- Top deck of a freezer drawer, 135 x 556 mm, holding 80 tube bushes. 2,000 a year.
- Datum: middle of its top face.
- Bushes: 20.2 mm holes, sheet up to 0.85 mm, 4 x 20 at 28.5 x 25.4 mm; rims 24.8 mm.
- End panels: full-width top flanges, 14 mm deep, 1.2 mm thick, flush with the top.
- Side struts: outer faces at ±66.7 mm, tops 2 mm down.
- Frame rails: faces at ±68.4 mm, from 1.8 mm above the top to 14.2 mm below it, yielding at 10 to 14 N/mm. Lips start at ±59.2 mm, 1.0 mm above the top. Their notches, 20 mm long and 6 mm deep, start 172 and 365.4 mm from the frame's front. The shut drawer's rear is at 558.2 mm.
- Wanted: clicks near 150 and 345 mm of travel; a stop at 360 mm unless the front is carried; light friction when shut.
- Lift at the rear: 14 N. -80 to 121 °C, no grease.

Eighty holes plus small raised forms suit a turret punch, which makes them in one clamping. The brake then folds 17 mm side flanges. Stainless 304 of 0.8 mm fits the bushes and can also spring.

The clicks come from two tongues slit in the plate, 7.2 mm wide. Their teeth stand 2 mm high, so the lips press them down 1.0 mm. At 54 mm from the root that takes 1.1 N and stresses it to 79 MPa. Flanks of 45° let them cam out.

Two lanced lugs, 6 mm long and raised 5°, stand 0.5 mm high. They pass 0.5 mm under the lips, but catch a notch when the uncarried drawer's rear lifts.

One dimple in each flange stands 1.1 mm proud, reaches 68.6 mm and presses its rail by 0.2 mm.

Four ears, 1.2 mm below the top, carry the panels' flanges flush. Relief slots free them from the plate's folds.

CAD program (build123d, mm):

```python
"""Tube plate. Origin in the middle of its top face."""

from build123d import *

T = 0.8
THICK = 1.2
CORNER = 2 * T
EDGE_BREAK = 0.2  # brushed onto both sides of the cut edges of pieces that can't be tumbled
WIDTH = 140
BODY_W = WIDTH - 2 * T
DRAWER_L = 556
DRAWER_W = 135
PANEL_EDGE = 14
ROWS, ROW_PITCH = 20, 25.4
COLUMNS, COLUMN_PITCH = 4, 28.5
PLATE_EDGE, PLATE_END = 17, 2.5
PLATE_HOLE = 20.2
SEAM = 0.4  # between the plate and the panels' top flanges
EAR_LIP = 16  # folded in under a panel's top flange
RELIEF_W, RELIEF_DOWN, RELIEF_IN = 2, 7.5, 20
DIMPLE_D, DIMPLE_Y = 3, 32
DIMPLE_PRESS = 0.2  # a side
DIMPLE_H = (BODY_W - DRAWER_W) / 2 - T + DIMPLE_PRESS
DIMPLE_DOWN = 7
LUG_X, LUG_Y, LUG_W, LUG_L, LUG_RISE = 61.5, 20, 4, 6, 5  # its root, from the drawer's rear; it stands 0.5 high
PAWL_X, PAWL_Y, PAWL_W, PAWL_L = 59.5, 29, 7.2, 65  # a spring tongue; its free end, from the drawer's rear
TOOTH_Y, TOOTH_W, TOOTH_L, TOOTH_H = 36.5, 4, 11, 2  # on the pawl, with flanks of 45 degrees; the rail's lip presses it 1 down
PAWL_END = DRAWER_L / 2 - PAWL_Y
SLIT = 1
UP = (Align.CENTER, Align.CENTER, Align.MIN)


def folded(*corners, t=T):
    """Section of a sheet, folded with its outside along the corners, which run anticlockwise."""
    with BuildSketch() as section:
        with BuildLine():
            FilletPolyline(*corners, radius=2 * t)
            offset(amount=t, side=Side.LEFT)
        make_face()
    return section.sketch


def channel(width, edge, t=T):
    """Section of a channel that stands on its web."""
    return folded((-width / 2, edge), (-width / 2, 0), (width / 2, 0), (width / 2, edge), t=t)


def free_corners(piece, t=T):
    """The edges across the sheet at the corners of a piece's blank."""
    return piece.edges().filter_by(lambda edge: abs(edge.length - t) < 0.001)


def cut_edges(piece, t=T):
    """The edges on both sides of the sheet, along the outline of a piece's blank."""
    cut_faces = piece.faces().filter_by(lambda face: 2 * face.area < t * face.outer_wire().length)
    return cut_faces.edges() - free_corners(piece, t)


side, seam = DRAWER_W / 2, DRAWER_L / 2 - PANEL_EDGE
with BuildPart() as plate:
    with BuildSketch(Plane.XZ):
        add(channel(DRAWER_W, PLATE_EDGE), rotation=180)
    extrude(amount=seam, both=True)
    with GridLocations(0, 2 * seam, 1, 2):
        Box(DRAWER_W, 2 * SEAM, 2 * CORNER, mode=Mode.SUBTRACT)
    # Four ears, lower than the top, carry the panels' flanges flush with it
    with BuildSketch(Plane.XZ.offset(seam)):
        add(folded((side, -PLATE_EDGE), (side, -THICK), (side - EAR_LIP, -THICK)))
        mirror(about=Plane.YZ)
    ears = extrude(amount=PANEL_EDGE - PLATE_END)
    mirror(ears, about=Plane.XZ)
    with GridLocations(DRAWER_W, 2 * seam - RELIEF_W, 2, 2):
        Box(2 * RELIEF_IN, RELIEF_W, 2 * RELIEF_DOWN, mode=Mode.SUBTRACT)
    chamfer(cut_edges(plate), EDGE_BREAK)
    with GridLocations(COLUMN_PITCH, ROW_PITCH, COLUMNS, ROWS):
        Hole(PLATE_HOLE / 2, T)
    # Dimples rub lightly between the rails and hold the shut drawer by friction
    for way in (1, -1):
        for sunk, mode in ((0, Mode.ADD), (T, Mode.SUBTRACT)):
            with Locations(Plane((way * (side - sunk), DIMPLE_Y - DRAWER_L / 2, -DIMPLE_DOWN), z_dir=(way, 0, 0))):
                Cone(DIMPLE_D / 2 + DIMPLE_H, DIMPLE_D / 2, DIMPLE_H, align=UP, mode=mode)
    # Two pawls ride under the rails' lips and spring into each notch; a firmer pull or push cams their teeth out again
    with BuildSketch():
        with Locations((PAWL_X, PAWL_END + SLIT / 2)):
            SlotOverall(PAWL_W + 2 * SLIT, SLIT)
            with Locations((0, -PAWL_L / 2)), GridLocations(PAWL_W + SLIT, 0, 2, 1):
                SlotCenterToCenter(PAWL_L, SLIT, rotation=90)
        mirror(about=Plane.YZ)
    extrude(amount=-T, mode=Mode.SUBTRACT)
    for sunk, mode in ((0, Mode.ADD), (T, Mode.SUBTRACT)):
        with BuildSketch(Plane.YZ.offset(PAWL_X), Plane.YZ.offset(-PAWL_X)):
            with Locations((DRAWER_L / 2 - TOOTH_Y, -sunk)):
                Trapezoid(TOOTH_L, TOOTH_H, 45, align=(Align.CENTER, Align.MIN))
        extrude(amount=TOOTH_W / 2, both=True, mode=mode)
    # Two lanced lugs. A drawer that nobody carries tips them up into the rails' notches, and stops before the rack
    # can tip; with a hand under its front they pass, and it comes right out
    with Locations([(x, DRAWER_L / 2 - LUG_Y, -T / 2) for x in (-LUG_X, LUG_X)]):
        for rise, mode in ((0, Mode.SUBTRACT), (LUG_RISE, Mode.ADD)):
            with Locations(Rot(X=-rise)):
                Box(LUG_W, LUG_L, T, align=(Align.CENTER, Align.MAX, Align.CENTER), mode=mode)

result = plate.part
```
